The left half of the T-rex's lower jaw needs teeth in another colour than the jaw. They sit against the inside of its wall and show above the lip.

Seen from the side, take the rear locating peg as datum. The front peg is 20 mm ahead and 12.3 mm higher. Both are 1.9 mm across, stand 1.8 mm in from the wall's inner face, and point straight across the jaw. The lip passes 7 mm behind and 1 mm below the datum, then 11 mm ahead and 8 mm above, then 30 mm ahead and 24 mm above. The wall's inner face is flat along the teeth and runs inward toward the snout at 22.5° to the robot's middle plane.

Children will put fingers in the mouth, so no tip may be sharp, and the row must not come off. 50,000 a year.

The wall behind the teeth is flat, so the row can be one flat strip with the teeth cut into its upper edge. I make it about 1.8 mm thick, as deep as the pegs stand, so they end flush with its back.

Six teeth, 4 to 7 mm long, are mostly longer toward the front of the mouth and lean back as a biting animal's do. Their tips are rounded with 0.6 mm.

Two 2 mm holes fit the pegs and fix both place and angle, and cement holds the strip on the wall with 0.04 mm left for it. The holes run straight across the jaw, as the pegs do, and not square to the strip; otherwise it wouldn't slide on.

Injection-moulded ABS in its own colour saves masking and painting each tooth, and it cements well to a jaw of the same plastic.

CAD program (build123d, mm):

```python
"""Tooth row left, drawn where it sits in the upright robot with the jaw shut.

The program's x, y and z are the robot's y (backward), z (up) and x (to its left, from the middle plane);
the comments on the lists below name the robot's axes. The rear peg, the brief's datum, is at x = -34, y = 328.
"""

import math
from functools import cache
from build123d import *

WALL = 1.8
CEMENT = 0.04
JAW_SIDE = [(-2, 32), (-26, 28.5), (-73, 9)]  # y, x
LOWER_TEETH = [(-28, 328, 4), (-35, 331.5, 5), (-42, 335, 6), (-49, 340, 7), (-56, 346, 7), (-62, 351, 6)]  # y, z, length
TOOTH_PEGS = [(-34, 328), (-54, 340.3)]


def rect(u0, u1, v0, v1, radius=0):
    return [(u0, v0, radius), (u1, v0, radius), (u1, v1, radius), (u0, v1, radius)]


def anticlockwise(outline):
    area = sum(a[0] * b[1] - b[0] * a[1] for a, b in zip(outline, outline[1:] + outline[:1]))
    return outline if area > 0 else outline[::-1]


def ring(outline, inset, height):
    """The lines and arcs of an outline, moved inward, at a height."""
    outline, turns = anticlockwise(outline), []
    for k, corner in enumerate(outline):
        a, b, c = (Vector(*p[:2], height) for p in (outline[k - 1], corner, outline[(k + 1) % len(outline)]))
        come, go = (b - a).normalized(), (c - b).normalized()
        bend = math.atan2(come.cross(go).Z, come.dot(go))
        b += Vector(0, 0, 1).cross(come + go) * (inset / (1 + come.dot(go)))
        radius = max(corner[2] - math.copysign(1, bend) * inset, 0.3) if corner[2:] and corner[2] else 0
        reach = radius * math.tan(abs(bend) / 2)
        turns.append([b - come * reach, b + (go - come).normalized() * radius * (1 / math.cos(bend / 2) - 1), b + go * reach] if radius else [b])
    edges = []
    for turn, following in zip(turns, turns[1:] + turns[:1]):
        if turn[1:]:
            edges.append(Edge.make_three_point_arc(*turn))
        edges.append(Edge.make_line(turn[-1], following[0]))
    return edges


def sloped(solid, facets, inside):
    """Cuts facets: each a plane through three points, or a ramp between two."""
    for facet in facets:
        a, b, *c = map(Vector, facet)
        normal = (b - a).cross(c[0] - a if c else Vector(0, 0, 1).cross(b - a)).normalized()
        normal *= math.copysign(1, normal.Z)
        solid -= Solid.make_box(900, 900, 400).moved(Plane(a - normal * inside, z_dir=normal).location * Pos(-450, -450))
    return solid


def prism(outline, base, top, inset=0):
    return Solid.extrude(Face(Wire(ring(outline, inset, base))), (0, 0, top - base))


def rod(centre, d, base, top):
    return Solid.make_cylinder(d / 2, top - base, Plane((*centre, base)))


JAW_FACETS = [((a[0], 0, a[1]), (b[0], 0, b[1])) for a, b in zip(JAW_SIDE, JAW_SIDE[1:])]


def gum(t):
    return sloped(prism(rect(-80, -10, 300, 370), 0, 40), JAW_FACETS[1:], WALL - t)


@cache
def make_tooth_row_left():
    points = []
    for y, z, length in LOWER_TEETH:
        points += [(y + 2.6, z - 1.2), (y + 0.55 * length, z + 0.83 * length, 0.6)]
    with BuildPart() as p:
        add((prism([*points, (-64, 350), (-62, 343.5), (-46, 331), (-28, 322)], 0, 40) & gum(-CEMENT)) - gum(-WALL))
        add([rod(peg, 2, 0, 40) for peg in TOOTH_PEGS], mode=Mode.SUBTRACT)
    return p.part


result = make_tooth_row_left()
```
